Design the hollow shaft of a water swivel. Two are used in a stainless monitor; water flows through, and a worm wheel turns one side against the other. Positions are in mm from the wheel's middle plane, toward the end that joins the pipework.

1. From -33 to -20: bearing, 90 bore, held by a 3 mm circlip on its outer side.
2. From -20 to 26: the wheel's hub, 90 bore, with two keys 8 x 7 x 40 centred at 3. Peak torque is 250 N m.
3. Beyond -38: a 90 seal bore that ends at -53, for an O-ring of 84.5 x 3.5.
4. At 46: one shaft joins an 88.9 x 3 elbow for good, the other a tube 101.6 outside with a 7.9 wall. Both are 304.
5. Bearing, wheel and seal all go on from the free end.
6. 16 bar; 0.5 kN m of bending from the jet. 80 a year.

Since everything goes on from the free end, the shaft only grows toward the other, up to a 101.6 shoulder at 26 that the wheel rests against. Bearing and wheel share an 89.96 seat. The seal's land is 89.82, so it never rubs in the seal bore.

The bore is 76, a 7 mm wall. Key seats 4 deep leave 3 mm under them. On that tube, 0.5 kN m gives 500,000 / 35,000 = 14 MPa, so the keys and grooves set the wall, not the load. The O-ring's groove is 84.5 across, which squeezes the 3.5 cord by a fifth.

One end must suit two welds. From 40 to 46 the outside tapers from 101.6 to 88.9, and from 32 on the bore opens to 82.9. That matches the elbow's 3 mm wall, and the taper is the weld groove for the thick tube.

I turn it from thick 304 tube, which welds to both, and mill the key seats.

The model, in CadQuery:

```python
"""Rear spigot."""

import cadquery as cq

REAR_D = 88.9
PIPE_WALL = 3
REAR = 90
RACE_Z = (-33, -20)
CLIP_T, CLIP_DEEP, CLIP_PLAY, CLIP_ROOM = 3, 1.75, 0.15, -38
SEAL_GROOVE = (-47, -42)
SEAL_DEEP = 2.75
SPIGOT_END = -52
SPIGOT_WALL = 7
HUB_TOP = 26
SWIVEL_KEY, SWIVEL_KEY_DEEP, SWIVEL_KEY_Z, SWIVEL_KEYS = (8, 7, 40), 4, 3, (0, 180)  # two low keys, for the spigot is a tube
REAR_SPIGOT_END = 46
REAR_NECK = 101.6


def grooved(r, z0, z1, depth):
    return [(r, z0), (r - depth, z0), (r - depth, z1), (r, z1)]


SHAFT_PLAY, SEAL_PLAY, RACE_CLIP = 0.02, 0.09, (RACE_Z[0] - CLIP_T - CLIP_PLAY, RACE_Z[0])  # play a side in the bearing, and in the seal bore


def spigot_line(size):
    """From the sealed end up to the shoulder that the worm wheel lies against."""
    r, land, bore = size / 2 - SHAFT_PLAY, size / 2 - SEAL_PLAY, size / 2 - SPIGOT_WALL
    return [
        (bore, SPIGOT_END + 1),
        (bore + 1, SPIGOT_END),
        (land - 1, SPIGOT_END),
        (land, SPIGOT_END + 1),
        *grooved(land, *SEAL_GROOVE, SEAL_DEEP - SEAL_PLAY),
        (land, CLIP_ROOM),
        *grooved(r, *RACE_CLIP, CLIP_DEEP),
        (r, HUB_TOP),
    ]


def make_rear_spigot():
    neck = REAR_NECK / 2
    spigot = (
        cq.Workplane("XZ")
        .polyline([
            *spigot_line(REAR),
            (neck, HUB_TOP),
            (neck, REAR_SPIGOT_END - 6),
            (REAR_D / 2, REAR_SPIGOT_END),
            (REAR_D / 2 - PIPE_WALL, REAR_SPIGOT_END),
            (REAR / 2 - SPIGOT_WALL, HUB_TOP + 6),
        ])
        .close()
        .revolve(360, (0, 0, 0), (0, 1, 0))
    )
    key_seat = (
        cq.Workplane("YZ", origin=(REAR / 2 - SWIVEL_KEY_DEEP, 0, SWIVEL_KEY_Z))
        .slot2D(SWIVEL_KEY[2], SWIVEL_KEY[0], 90)
        .extrude(20)
    )
    for angle in SWIVEL_KEYS:
        spigot = spigot.cut(key_seat.rotate((0, 0, 0), (0, 0, 1), angle))
    return spigot


result = make_rear_spigot()
```
